Sizes in mm; X from the case's middle, Z from the servo's lowest face.
- Job: close the underside of a hobby servo against water (IP67) and let its lead out.
- Metal sleeve above: 40 x 20, corners 0.8, face Z 5, bore 17.4 wide with half-round ends about X ±9.85. A 0.7 seal cord runs between eight-sided outlines of 8.6 and 9.45 half width about X ±10.
- Four 2 mm screws come from below at X ±17.8, Y ±7.8. Heads 3.5 x 1.3 seat at Z 2, each with a 1.8 x 0.6 O-ring.
- Lead grommet in the end wall at X -20: neck 2.4 long, 5.5 wide at Z 1.9 and 6.1 at Z 5.15. A groove across the neck's top, from X -19.45 to -18.6 and down to Z 4.46, carries the seal cord over it. Inner flange 7.4 x 3.8 x 1.2, centred on Z 3.2. It arrives already on the lead and must resist a pull.
- Circuit board: underside Z 3.75, 15 wide, parts facing down; peg slots at X -10, Y ±6.25.
- Motor's rear bearing: 5 across, X 9.85, end Z 3.25; needs backing. The motor's can about it is 17 across and ends at Z 6.15.
- Yearly need: 200,000.

The grommet comes threaded on its lead, so its slot is open to the seam and the grommet drops in from above. That also lets the mould open straight, without a slide. The slot is 5.2 mm wide at the foot and flares 5° a side, squeezing the neck by 0.15 mm all round. A pocket behind the wall takes the inner flange, which resists the pull.

The material is glass-filled PBT, stiff enough to press the cord between screws. The gland is 0.54 mm deep, a 23 % squeeze. A lip 1 mm high centres the cover in the sleeve.

The corners are notched 2 mm deep, so the screw heads stay above the lowest face. A 2.9 mm counterbore squeezes each O-ring against its screw.

The floor is 1.2 mm. A ring stands under the motor's bearing and two ribs under the board, beside its slots. All stop 0.15 mm short, so they cannot hold the seam open.

The part in build123d (millimetres):

```python
"""Bottom cover."""

from math import pi, radians, tan
from build123d import *

CASE_L, CASE_W, CASE_R = 40, 20, 0.8
LOWER_SEAM = 5
DRAFT = 1
CORE_DRAFT = 0.6
WALL = 1.2
LEAD_IN = 0.3
SCREW_X, SCREW_Y = 17.8, 7.8
SCREW_HOLE = 2.2
SCREW_PLACES = [(i * SCREW_X, j * SCREW_Y) for i in (-1, 1) for j in (-1, 1)]
GLAND_H = 0.54
GLAND_IN = 8.6
GLAND_OUT = 9.45
OCTAGON_CORE = 5.8  # half width at which the corner radii would vanish
SCREW_GLAND_D = 2.9
SCREW_GLAND_H = 0.8
STAGE_1 = (0.3, 9, 50, 0.45, -0.45, 0.18)
OUTPUT_X = -10
CENTRE_X = 1
MOTOR_X = CENTRE_X + STAGE_1[0] * (STAGE_1[1] + STAGE_1[2]) / 2
SPIGOT = 8.6
DECK_Z = 19.75
RIB_T = 1
BEVEL_H, BEVEL_W = 2, 1
NOTCH, NOTCH_R = 5, 2.7
LIP_H, LIP_IN, FLOOR_BEVEL = 1, 7.7, 1
BOARD_RIB, TAIL_PAD_D = 6.4, 4.4  # the board's ribs begin this far from the centre line; a ring backs the motor
BOARD_RIB_X = -11.5  # beside the board's peg slots
LEAD_Z = 3.2
SLOT_W, SLOT_Z, SLOT_R, SLOT_DRAFT = 5.2, 2.05, 0.8, 5  # the grommet's slot, open to the seam
NECK_L = 2.4
ANCHOR, ANCHOR_T = (7.4, 3.8), 1.2  # the flange behind the wall
CAN_L = 13.6
CAP_L = 1.4
TAIL_H = 1.5
BOARD_T = 1
BOARD_TOP = DECK_Z - CAN_L - CAP_L
BOARD_Z = BOARD_TOP - BOARD_T
BOARD_PLAY = 0.15  # under the board and the motor, so that they cannot hold the seam open


def level(z, down=False):
    """The sketch plane at height z, facing up or down."""
    return Plane(origin=(0, 0, z), x_dir=(1, 0, 0), z_dir=(0, 0, -1 if down else 1))


def lean(height, angle=DRAFT):
    """What a drafted wall loses over that height."""
    return height * tan(radians(angle))


def oblong(plane, length, width, radius=0, at=((0, 0),)):
    with BuildSketch(plane) as outline:
        with Locations(*at):
            if radius:
                RectangleRounded(length, width, radius)
            else:
                Rectangle(length, width)
    return outline.sketch


def span(z, size, radius=0):
    """A rectangle on the centre line: size is (from x, to x, width)."""
    return oblong(level(z), size[1] - size[0], size[2], radius, [((size[0] + size[1]) / 2, 0)])


def octagon(plane, half):
    """The eight-sided outline that passes inside the screws."""
    flat = half * tan(pi / 8)
    upper = [(half - OUTPUT_X, flat), (flat - OUTPUT_X, half), (OUTPUT_X - flat, half), (OUTPUT_X - half, flat)]
    with BuildSketch(plane) as outline:
        Polygon(*upper, *[(x, -y) for x, y in reversed(upper)], align=None)
        fillet(outline.vertices(), max(half - OCTAGON_CORE, 0.5))
    return outline.sketch


def oval(plane, half, left=-MOTOR_X, right=MOTOR_X):
    """Straight sides, and half-round ends about left and right."""
    with BuildSketch(plane) as outline:
        with Locations(((left + right) / 2, 0)):
            SlotCenterToCenter(right - left, 2 * half)
    return outline.sketch


def gland(plane):
    with BuildSketch(plane) as outline:
        add(octagon(Plane.XY, GLAND_OUT))
        add(octagon(Plane.XY, GLAND_IN), mode=Mode.SUBTRACT)
    return outline.sketch


def slot_section(plane, grow=0):
    """The grommet's slot, seen along the lead and about its axis; grown, it is the grommet's free neck."""
    low, high = SLOT_Z - LEAD_Z - grow, LOWER_SEAM - LEAD_Z + grow
    foot = SLOT_W / 2 + grow
    head = foot + lean(high - low, SLOT_DRAFT)
    with BuildSketch(plane) as outline:
        Polygon((-foot, low), (foot, low), (head, high), (-head, high), align=None)
        fillet(outline.vertices().group_by(Axis.Y)[0], SLOT_R + grow)
    return outline.sketch


def lead_plane():
    """The outer face of the end wall at the lead, facing inward."""
    return Plane(origin=(-CASE_L / 2, 0, LEAD_Z), x_dir=(0, 1, 0), z_dir=(1, 0, 0))


lip_top = LOWER_SEAM + LIP_H
with BuildPart() as cover:
    # Tray with bevelled edges, notched at the corners for the screw heads
    loft([oblong(level(0), CASE_L - 2 * BEVEL_W, CASE_W - 2 * BEVEL_W, CASE_R), oblong(level(BEVEL_H), CASE_L, CASE_W, CASE_R)], ruled=True)
    extrude(oblong(level(BEVEL_H), CASE_L, CASE_W, CASE_R), LOWER_SEAM - BEVEL_H)
    corners = [(i * CASE_L / 2, j * CASE_W / 2) for i in (-1, 1) for j in (-1, 1)]
    extrude(oblong(level(BEVEL_H, down=True), 2 * NOTCH, 2 * NOTCH, NOTCH_R, corners), BEVEL_H, taper=-DRAFT, mode=Mode.SUBTRACT)

    # Pilot lip, gland and the hollow
    extrude(oval(level(LOWER_SEAM), SPIGOT), LIP_H)
    chamfer(cover.edges().group_by(Axis.Z)[-1], LEAD_IN)
    extrude(gland(level(LOWER_SEAM, down=True)), GLAND_H, mode=Mode.SUBTRACT)
    with BuildPart(mode=Mode.SUBTRACT) as hollow:
        extrude(oval(level(lip_top, down=True), LIP_IN), lip_top - WALL, taper=CORE_DRAFT)
        chamfer(hollow.edges().group_by(Axis.Z)[0], FLOOR_BEVEL)

    # Ribs under the board and a ring under the motor's rear bearing
    rib_l = LIP_IN + 0.4 - BOARD_RIB
    ribs = [(BOARD_RIB_X, j * (BOARD_RIB + rib_l / 2)) for j in (-1, 1)]
    extrude(oblong(level(WALL), RIB_T, rib_l, at=ribs), BOARD_Z - BOARD_PLAY - WALL, taper=DRAFT)
    with BuildSketch(level(WALL)):
        with Locations((MOTOR_X, 0)):
            Circle(TAIL_PAD_D / 2)
            Circle(TAIL_PAD_D / 2 - RIB_T, mode=Mode.SUBTRACT)
    extrude(amount=BOARD_TOP - TAIL_H - BOARD_PLAY - WALL)

    # Slot for the grommet's neck, and a pocket for its inner flange
    pocket_x = -CASE_L / 2 + NECK_L
    extrude(span(WALL, (pocket_x, pocket_x + 2 * ANCHOR_T + FLOOR_BEVEL, ANCHOR[0] + 0.2)), LOWER_SEAM - WALL, taper=-CORE_DRAFT, mode=Mode.SUBTRACT)
    extrude(span(LOWER_SEAM, (-CASE_L / 2, OUTPUT_X, ANCHOR[0] + 0.6)), LIP_H, mode=Mode.SUBTRACT)
    extrude(slot_section(lead_plane()), NECK_L, mode=Mode.SUBTRACT)

    # Screw holes with their ring glands
    with Locations(*[level(BEVEL_H, down=True) * Pos(x, y) for x, y in SCREW_PLACES]):
        CounterBoreHole(SCREW_HOLE / 2, SCREW_GLAND_D / 2, SCREW_GLAND_H, LOWER_SEAM - BEVEL_H)

result = cover.part
```
